The folding screen of a rack console turns on two posts in its drawer. This is the left one; 3,000 a year.

Datum: x left of the centre plane, y back from the rack ears, z from the underside.

- Axis: y 365, z 32.5. An 8 mm shaft turns in the post. Washers, 17 across, rub on both its faces (x 198.75 and 201.79), pressed with 3200 N.
- Drawer wall: inner face x = 201.79, floor z = 8. M3 screws arrive from outside at y 344, 384, 402, z 13.
- Shut, the screen fills z 22 to 43, back to y = 372.
- At 108 degrees its bracket must land on a stop from (y 377.1, z 39.6) to (378.2, 42.9). Torque there: 9.7 N m.
- A 2.3 mm spring wire hooks in at y 391.1, z 25.7.
- A check link's M4 pin: y 343, z 16, bearing against x = 161.5 from the centre side. The deck's underside is at z = 18.8 up to y = 335.

The axis lies inside the shut screen, so the post has to come in from behind it. From a foot along the drawer's wall it rises behind y = 377, 5 mm clear of the screen's edge, and reaches forward to an eye 16 across. The same neck carries a horn with the stop face.

I cut it by laser from 3.04 mm S355 and bend it twice. At its narrowest the neck is 12.3 high, so 9.7 N m gives at most 9,700 / 77 = 126 MPa. The finish is black.

The foot is 9.2 high, and its three holes are tapped M3 straight into the plate, so no nuts are needed behind it. From its front end a hook runs inward under the deck and turns back into a lug for the link's pin. That makes post and pin bracket one piece. A 2.7 mm hole takes the spring's end.

The model, in CadQuery:

```python
"""Left hinge post. A swan neck reaches into the lid from behind, its horn stops the lid, and a hook runs in to the stay.

The sizes count x to the left, as the brief does. The last line mirrors the post, so the finished model lies at negative x."""

from math import cos, radians, sin
import cadquery as cq

T = 1.21
PLATE_T = 3.04
PLATE_R = 2.5
PLATE_K = PLATE_T + PLATE_R
SLIDE_Z = 13
TRAY_X = 203
POST_SCREWS = (344, 384, 402)
TRAY_END = 408
HINGE_Y = 365
HINGE_Z = 32.5
WIDEST = 108
LID_Z = 10.5
SHAFT_D = 8
EYE_D = 16
POST_X = TRAY_X - T - PLATE_T
POST_Z, HOOK_Y, THROAT_Y, STOP_Y = (9, 18.2), 330, 377, (10.5, 14)  # STOP_Y: where the lid bracket's foot lands on the post's horn
STAY_X = 160
STAY_PIN = (343, 16)
LUG_R = 4.5
BUSH_L = 3
WIRE_D = 2.3
COIL_R = 7.15
POST_LEG = 26
POST_LEG_DIP = 30
X = cq.Vector(1, 0, 0)


def swung(y, z, angle=WIDEST):
    """Where a point of the lid lies (y, z) with the lid so far open."""
    c, s = cos(radians(angle)), sin(radians(angle))
    return HINGE_Y - y * c - z * s, HINGE_Z + y * s - z * c


LEG_WAY = cq.Vector(0, cos(radians(POST_LEG_DIP)), -sin(radians(POST_LEG_DIP)))
LEG_ROOT = cq.Vector(0, HINGE_Y, HINGE_Z) + X.cross(LEG_WAY) * COIL_R
SPRING_HOLE = (LEG_ROOT + LEG_WAY * POST_LEG).toTuple()[1:]

(low, top), r, back = POST_Z, EYE_D / 2, T - LID_Z
lug, outer, front = STAY_X + BUSH_L / 2, POST_X + PLATE_T, HOOK_Y + PLATE_K
notch, tip = swung(STOP_Y[0] - 3, back), swung(STOP_Y[1], back)

blade = (
    cq.Workplane("YZ", origin=(POST_X, 0, 0))
    .polyline([
        (HINGE_Y, HINGE_Z - r), (THROAT_Y, HINGE_Z - r), (THROAT_Y, top), (front, top), (front, low), (TRAY_END, low), (TRAY_END, top),
        (tip[0] + 6, tip[1]), tip, notch, (HINGE_Y, HINGE_Z + r),
    ])
    .threePointArc((HINGE_Y - r, HINGE_Z), (HINGE_Y, HINGE_Z - r))
    .close()
    .extrude(PLATE_T)
)
blade = blade.edges("|X").filter(lambda e: abs(e.Center().y - THROAT_Y) < 0.01).fillet(3)
blade = blade.edges("|X").edges(cq.selectors.NearestToPointSelector((POST_X + PLATE_T / 2, *notch))).fillet(2)
for centres, d in (([(HINGE_Y, HINGE_Z)], SHAFT_D + 0.2), ([SPRING_HOLE], WIRE_D + 0.4), ([(y, SLIDE_Z) for y in POST_SCREWS], 3)):  # M3
    blade = blade.cut(cq.Workplane("YZ", origin=(POST_X, 0, 0)).pushPoints(centres).circle(d / 2).extrude(PLATE_T))

# The hook: two square bends and the web between them
hook = (
    cq.Workplane("XY", origin=(0, 0, low))
    .moveTo(outer - PLATE_K, HOOK_Y)
    .lineTo(lug + PLATE_K, HOOK_Y)
    .radiusArc((lug, front), PLATE_K)
    .lineTo(lug + PLATE_T, front)
    .radiusArc((lug + PLATE_K, HOOK_Y + PLATE_T), -PLATE_R)
    .lineTo(outer - PLATE_K, HOOK_Y + PLATE_T)
    .radiusArc((outer - PLATE_T, front), -PLATE_R)
    .lineTo(outer, front)
    .radiusArc((outer - PLATE_K, HOOK_Y), PLATE_K)
    .close()
    .extrude(top - low)
)

# The lug that takes the stay's pin
stay_lug = (
    cq.Workplane("YZ", origin=(lug, 0, 0))
    .polyline([
        (front, low),
        (STAY_PIN[0] + LUG_R + 1, low),
        (STAY_PIN[0] + LUG_R + 1, STAY_PIN[1] + LUG_R),
        (STAY_PIN[0] - LUG_R, STAY_PIN[1] + LUG_R),
        (STAY_PIN[0] - LUG_R, top),
        (front, top),
    ])
    .close()
    .moveTo(*STAY_PIN)
    .circle(2.1)
    .extrude(PLATE_T)
)

post = blade.union(hook).union(stay_lug)

result = post.mirror("YZ")
```
